Design the ring that throws coolant and dust away from a greased spindle bearing. It turns with the shaft at 6,000 rpm, and one guards each end of the bearing set.

Datum: the clamping face on the ring's outer side, a shaft shoulder or a nut. The bearing's inner ring begins at 10 mm and its face is up to 71.4 mm across. The bearing's outer ring begins there too and stands still. The shaft is 59.996 to 60.004 mm. A fixed bore of 88 mm surrounds the ring. The ring passes on the lock nut's clamping force, and up to 16 kN more at tool release, so its faces must be parallel. 1,200 a year.

A ring that may not touch its surroundings has to work by a close gap and by speed. I make it 87.4 mm across, 0.3 mm from the fixed bore. Its rim then runs at 27 m/s, and a drop on it feels about 1,760 g.

Two grooves, 1.5 mm wide and 2.2 mm deep, break the gap, so liquid creeping along the rim meets sharp edges and is flung off.

The last millimetre towards the bearing is only 69 mm across. There it presses on the inner ring alone and stays 1 mm clear of the outer one. The bore is 60.02 mm, a sliding fit.

It is turned from 42CrMo4 and hardened, because it lies in the clamped stack and must not settle. Both faces are ground parallel; a skewed face would bend the shaft when the nut is tightened.

The model, in FreeCAD:

```python
"""Labyrinth ring."""

import math
import FreeCAD as App
import Part
from FreeCAD import Vector

EDGE = 0.5
GAP = 0.3
JOURNAL_D = 60
INNER_SPACER_D = 69
RING_L, RING_BORE_D = 10, 88  # labyrinth rings and the bores that they run in
FLANGE_D = 165


def plain(d, start, end, edge=EDGE):
    return [(d, start, edge), (d, end, edge)]


def chamfered(points):
    """A closed contour with its chamfers cut."""
    result = []
    for k, (d, z, *edge) in enumerate(points):
        for d1, z1, *_ in (points[k - 1], points[(k + 1) % len(points)]) if edge else ():
            share = edge[0] / math.hypot((d1 - d) / 2, z1 - z)
            result.append((d + (d1 - d) * share, z + (z1 - z) * share))
        if not edge:
            result.append((d, z))
    return result


def polygon(points):
    corners = [Vector(d / 2, 0, z) for d, z in points]
    return Part.Face(Part.makePolygon(corners + corners[:1]))


def half_section(outside, inside, grooves=()):
    """The face that a turned piece is revolved from; grooves open outward."""
    face = polygon(chamfered(inside[::-1] + outside))
    for d, start, end in grooves:
        face = face.cut(polygon([(d, start), (FLANGE_D, start), (FLANGE_D, end), (d, end)]))
    return face.Faces[0]


SLIP_BORE = JOURNAL_D + 0.02
RING_OUT = [*plain(RING_BORE_D - 2 * GAP, 0, RING_L - 1, 0.3), (INNER_SPACER_D, RING_L - 1), (INNER_SPACER_D, RING_L)]
RING_IN = plain(SLIP_BORE, 0, RING_L)
RING_GROOVES = [(RING_BORE_D - 5, z, z + 1.5) for z in (2, 5.5)]

ring = half_section(RING_OUT, RING_IN, RING_GROOVES).revolve(Vector(0, 0, 0), Vector(0, 0, 1), 360)

result = ring
Part.show(result)
```
